Needed: 4,000 seals a year for the inspection cover of an oil-filled gear reducer.

- The cover's milled flange is 164 x 96 mm with 9 mm corners. It is only 4 mm thick, in aluminium, so it bends if the seal is hard to compress.
- The housing's milled pad has an opening of 128 x 58 mm with 8 mm corners, centred under the flange. Nothing may hang into it, as a wheel turns there.
- Ten M6 screws clamp the joint. Their places from the centre, in mm along the long and short sides: ±73 with -35, 0 and +35; ±25 with ±42.
- Warm mineral oil splashes on the inside; there is no pressure.
- The cover comes off for inspection, and the seal should come away whole.

A soft sheet suits a thin flange that cannot press hard, and NBR stands mineral oil. I take 1 mm sheet, which the screws squeeze by about 0.15 mm.

The outline follows the flange and the inside follows the opening, so the rubber fills the whole joint and nothing hangs over the wheel. That leaves a frame 18 to 19 mm wide, which lifts off in one piece.

The screw holes are 6.6 mm, so the screws pass without dragging the rubber. The narrowest strip, between the side holes and the outer edge, is 48 - 42 - 3.3 = 2.7 mm, wide enough for a steel-rule die to cut cleanly. One stroke cuts outline, opening and holes.

The model, in build123d:

```python
"""Cover gasket."""

from build123d import *

OPENING = (128, 58, 8)  # takes the output wheel: across, along, corner
COVER = (164, 96, 9)
GASKET = 1
END_SCREWS, SIDE_SCREWS = [(x, s) for x in (-73, 73) for s in (-35, 0, 35)], [(x, s) for x in (-25, 25) for s in (-42, 42)]
COVER_SCREWS = END_SCREWS + SIDE_SCREWS
COVER_CLEAR = 6.6

with BuildPart() as part:
    with BuildSketch():
        RectangleRounded(*COVER)
        RectangleRounded(*OPENING, mode=Mode.SUBTRACT)
        with Locations(COVER_SCREWS):
            Circle(COVER_CLEAR / 2, mode=Mode.SUBTRACT)
    extrude(amount=GASKET)

result = part.part
```
